A toothed belt drives the brush of a robot vacuum, and this is the larger pulley, inside a closed case; 200,000 a year are needed. It sits on a 4 mm shaft with a flat 1.4 mm from the axis, between two ball bearings whose inner rings, 5.6 mm across, face each other 9.2 mm apart. From the brush-side ring, the 2GT belt runs from 1.9 to 7.9 mm; it is 156 mm long and 6 wide, and comes from a 14-tooth pulley at 4,500 rpm, 45.7 mm away, which has a flange only on the side away from the brush. The brush should turn at 1,200 to 1,400 rpm with 0.08 N m, and 0.3 N m in a jam, and the case leaves room 34 mm across.

Forty-eight teeth satisfy both the speed, 4,500 × 14 / 48 = 1,310 rpm, and the belt's length at this centre distance. I mould the pulley in acetal, which takes fine teeth and runs dry.

The toothed rim is 7 mm wide for the 6 mm belt. It has one 32.5 mm flange, on the brush side. The motor pulley guards the other side, so the teeth draw straight out of a two-part mould.

A pocket 5.8 mm deep leaves a rim of about 1.9 mm, a 2.2 mm web and a hub. Without it the thick middle would sink and pull the teeth out of round.

Short 5.6 mm spigots touch only the bearings' inner rings and fill the 9.2 mm between them. The D-shaped bore is a press fit, with a round lead-in 0.8 deep. In a jam its flat sees about 3 × 300 / (8.4 × 1.4²) = 55 MPa, close to acetal's yield, so the press fit must help.

The model, in build123d:

```python
"""Brush belt pulley. Its axis is z, with the brush toward +z; the brush-side bearing's ring touches it at z = -133."""

import math
from build123d import *

DRAFT = 0.5
SMALL_COVE = 0.9
TIGHT = 0.99  # a seat in plastic, as a share of the steel pin that is pressed into it
DRIVE_X1 = -147.5
BELT_PITCH, BELT_TEETH, BELT_X0, BELT_W, BELT_GROOVE = 2, (14, 48), -134.9, 6, (0.78, 0.7, 0.58)  # 2GT; the groove's depth, half width and radius
DRIVE_BEARING_XS = (-133, -146.2)


def polar(r, angle, about=(0, 0)):
    return about[0] + r * math.cos(math.radians(angle)), about[1] + r * math.sin(math.radians(angle))


def slope(height, angle=DRAFT):
    return height * math.tan(math.radians(angle))


def closed(runs):
    """A face from points and three-point arcs, joined by straight lines."""
    edges = []
    for run, following in zip(runs, runs[1:] + runs[:1]):
        if len(run) == 3:
            edges.append(Edge.make_three_point_arc(*run))
        if math.dist(run[-1], following[0]) > 1e-6:
            edges.append(Edge.make_line(run[-1], following[0]))
    face = Face(Wire(edges))
    return face if face.normal_at().Z > 0 else -face


def outline(*corners):
    """A face through the corners (x, y); (x, y, r) is rounded."""
    runs = []
    for before, corner, after in zip(corners[-1:] + corners[:-1], corners, corners[1:] + corners[:1]):
        at, r = Vector(corner[:2]), corner[2] if len(corner) > 2 else 0
        a, b = (Vector(before[:2]) - at).normalized(), (Vector(after[:2]) - at).normalized()
        half = math.radians(a.get_angle(b)) / 2
        points = [at + a * (r / math.tan(half)), at + (a + b).normalized() * (r / math.sin(half) - r), at + b * (r / math.tan(half))] if r else [at]
        runs.append([(p.X, p.Y) for p in points])
    return closed(runs)


def flatted(d):
    """A shaft's section, with its flat."""
    return closed([[polar(d / 2, 45), polar(d / 2, 180), polar(d / 2, -45)]])


def tapered(face, root, tip, draft=DRAFT):
    """The face at height root, narrowing toward height tip. Four drafts are for the -x, +x, -y and +y side."""
    plane = Plane((0, 0, root), z_dir=(0, 0, tip - root))
    solid = Solid.extrude(Pos(0, 0, root) * face, (0, 0, tip - root))
    flanks = lambda: [f for f in solid.faces() if abs(f.normal_at().Z) < 0.7]
    if isinstance(draft, tuple):
        for way, angle in zip([(-1, 0, 0), (1, 0, 0), (0, -1, 0), (0, 1, 0)], draft):
            solid = solid.draft([max(flanks(), key=lambda f: f.normal_at().dot(Vector(way)))], plane, angle) if angle else solid
        return solid
    return solid.draft(flanks(), plane, draft) if draft else solid


class Slab(BasePartObject):
    """A drafted extrusion of a face along the plane's normal; both: and its mirror image on the left."""

    def __init__(self, face, root, tip, draft=DRAFT, plane=Plane.XY, both=False, mode=Mode.ADD):
        solid = plane.location * tapered(face, root, tip, draft)
        super().__init__(Part([solid, solid.mirror(Plane.YZ)]) if both else solid, mode=mode)


class Post(BasePartObject):
    """A round boss or hole with diameter d at its root."""

    def __init__(self, d, root, tip, draft=DRAFT, plane=Plane.XY, mode=Mode.ADD):
        base, height = Plane((0, 0, root), x_dir=(1, 0, 0), z_dir=(0, 0, tip - root)), abs(tip - root)
        solid = Solid.make_cone(d / 2, d / 2 - slope(height, draft), height, base) if draft else Solid.make_cylinder(d / 2, height, base)
        super().__init__(plane.location * solid, mode=mode)


class Bore(BasePartObject):
    """A hole from its mouth, with a lead-in."""

    def __init__(self, d, mouth, end, lead=0.0, draft=0.0, plane=Plane.XY):
        way = math.copysign(1, end - mouth)
        rim = [(0, mouth - way), (d / 2 + lead, mouth - way), (d / 2 + lead, mouth), (d / 2, mouth + way * lead)] if lead else [(0, mouth), (d / 2, mouth)]
        super().__init__(plane.location * Solid.revolve(Plane.XZ * outline(*rim, (d / 2 - slope(abs(end - mouth), draft), end), (0, end)), 360, Axis.Z), mode=Mode.SUBTRACT)


class Turned(BasePartObject):
    """A section of corners (r, z) revolved about z."""

    def __init__(self, *corners, mode=Mode.ADD):
        super().__init__(Solid.revolve(Plane.XZ * outline(*corners), 360, Axis.Z), mode=mode)


CUT = dict(mode=Mode.SUBTRACT)


def belt_teeth(count):
    """A 2GT pulley's section."""
    r, (depth, mouth, root), runs = count * BELT_PITCH / (2 * math.pi) - 0.25, BELT_GROOVE, []
    for k in range(count):
        at, half = 360 * k / count, math.degrees(mouth / r)
        centre = polar(r - depth + root, at)
        runs += [[polar(root, at + a, centre) for a in (260, 180, 100)], [polar(r, at + half), polar(r, at + 180 / count), polar(r, at + 360 / count - half)]]
    return closed(runs)


x0, x1 = BELT_X0 + 0.5, BELT_X0 - BELT_W - 0.5
with BuildPart() as pulley:
    Slab(belt_teeth(BELT_TEETH[1]), x0, x1, draft=0)
    Post(32.5, x0, x0 + 1, draft=0)
    Turned((4.6, x1 - 1), (4.8, x0 - 1.2, SMALL_COVE), (12.2, x0 - 1.2, SMALL_COVE), (12.4, x1 - 1), **CUT)
    Post(5.6, x1, DRIVE_BEARING_XS[1] + 4, draft=0)
    Post(5.6, x0, DRIVE_BEARING_XS[0], draft=0)
    Slab(flatted(4 * TIGHT), DRIVE_BEARING_XS[0], DRIVE_X1, draft=0, **CUT)
    Bore(4.05, DRIVE_BEARING_XS[0], DRIVE_BEARING_XS[0] - 0.8, 0.3)

result = pulley.part
```
